- Turns the fall of a scale's spring plate into the level travel of a rack. Datum: the axis of a 3 mm cross pin held between two cheeks, 37 mm apart inside; x from their middle, y rearward, z up.
- Plate: its top is 4.65 mm above the pin at zero and falls 12.3 mm at full load.
- The plate is touched by the round nose (1.5 mm radius) of an M4 × 0.7 screw at x = 4. A fingertip turns this screw from below to trim the reading by a few per cent.
- Rack: 2.5 mm thick, mid-plane 32.15 mm up, slotted 3.2 mm wide at x = −8.4. It must move 21.4 mm rearward, in step with the plate. A spring pulls it that way with under 1 N.
- Between them lies a deck with a slot 2.1 × 26 mm at x = −8.4.
- Greased, indoors; 20,000 a year.

The travels set the arms: 21.4/12.3 = 1.74, which 33 and 19 mm give. They stand square to each other and swing 18.9° each side of the middle. Both ends then follow the same sine, so the ratio stays constant over the stroke.

The screw itself is the short arm. Its nut sits in the crank's web, 7 mm above the pin, and one turn shifts the nose 0.7 mm: 0.7 × cos 21.6°/19 = 3.4 % of the reading.

With under 1 N to carry, the part is a U bent from 1.5 mm DC01, zinc plated. Two cheeks 26 mm apart, with 3.1 mm holes, keep it from rocking on the pin. One cheek runs up into the finger, which passes the deck's slot with 0.3 mm a side. The finger's tip is round, 2 mm in radius. Its centre stays within 1 mm of the rack's mid-plane, so it always bears on the rack's edge.

The model, in CadQuery:

```python
"""Bell crank. U on the crank pin. Its web carries the span screw, its finger drives the rack.

Drawn with the screw level; at zero load the crank stands turned 2.7 degrees about the pin, the screw's nose down.
"""

from math import asin, cos, sin
import cadquery as cq

SHEET = 1.5
FRAME_W = 40
CRANK_X = -8.4
CRANK_SHORT = 19
CRANK_LONG = 33
CRANK_TIP = 2
CRANK_WEB = 8.5
SPAN_X = 4
SPAN_RISE = 7
SPAN_NUT = (4, 5.4, 7.9)
CRANK_LEAN = asin(SPAN_RISE / CRANK_SHORT)  # radians


def figure(*corners):
    """A flat figure from corners (x, y) or (x, y, radius)."""
    points = [c[:2] for c in corners]
    s = cq.Sketch().polygon(points + points[:1])
    for x, y, radius in (c for c in corners if len(c) == 3):
        s = s.vertices(cq.selectors.NearestToPointSelector((x, y, 0))).fillet(radius).reset()
    return s


t, far, low, high = SHEET, FRAME_W / 2 - 1.5 * SHEET - 0.3, -5, SPAN_RISE + 6.5
front, tip, rear = (
    (
        y * cos(CRANK_LEAN) - CRANK_LONG * sin(CRANK_LEAN),
        y * sin(CRANK_LEAN) + CRANK_LONG * cos(CRANK_LEAN),
    )
    for y in (-1.3, 0, 1.3)
)

# The bent sheet: outer faces, with the inner bend radius equal to the thickness
left, right = CRANK_X - t / 2, far + t / 2
inner, outer = CRANK_WEB - t / 2, CRANK_WEB + t / 2
web = (
    cq.Workplane("XY", origin=(0, 0, low))
    .placeSketch(
        figure(
            (left, 4),
            (left + t, 4),
            (left + t, inner, t),
            (right - t, inner, t),
            (right - t, 4),
            (right, 4),
            (right, outer, 2 * t),
            (left, outer, 2 * t),
        )
    )
    .extrude(high - low)
)

far_cheek = (
    cq.Workplane("YZ", origin=(far, 0, 0))
    .placeSketch(figure((4, low), (4, high), (1, high, 2), (-5, 4, 5), (-5, low, 4)))
    .extrude(t / 2, both=True)
)

finger = (
    cq.Workplane("YZ", origin=(CRANK_X, 0, 0))
    .placeSketch(
        figure((4, low), (4, high), (-2, high, 2), rear, front, (-5, 4, 10), (-5, low, 4))
    )
    .extrude(t / 2, both=True)
)
finger_tip = (
    cq.Workplane("YZ", origin=(CRANK_X, 0, 0))
    .moveTo(*tip)
    .circle(CRANK_TIP)
    .extrude(t / 2, both=True)
)

pin_hole = cq.Workplane("YZ").circle(3.1 / 2).extrude(FRAME_W, both=True)
span_hole = (
    cq.Workplane("XZ")
    .moveTo(SPAN_X, SPAN_RISE)
    .circle(SPAN_NUT[1] / 2)
    .extrude(-CRANK_WEB - t)
)

result = (
    web.union(far_cheek)
    .union(finger)
    .union(finger_tip)
    .cut(pin_hole)
    .cut(span_hole)
)
```
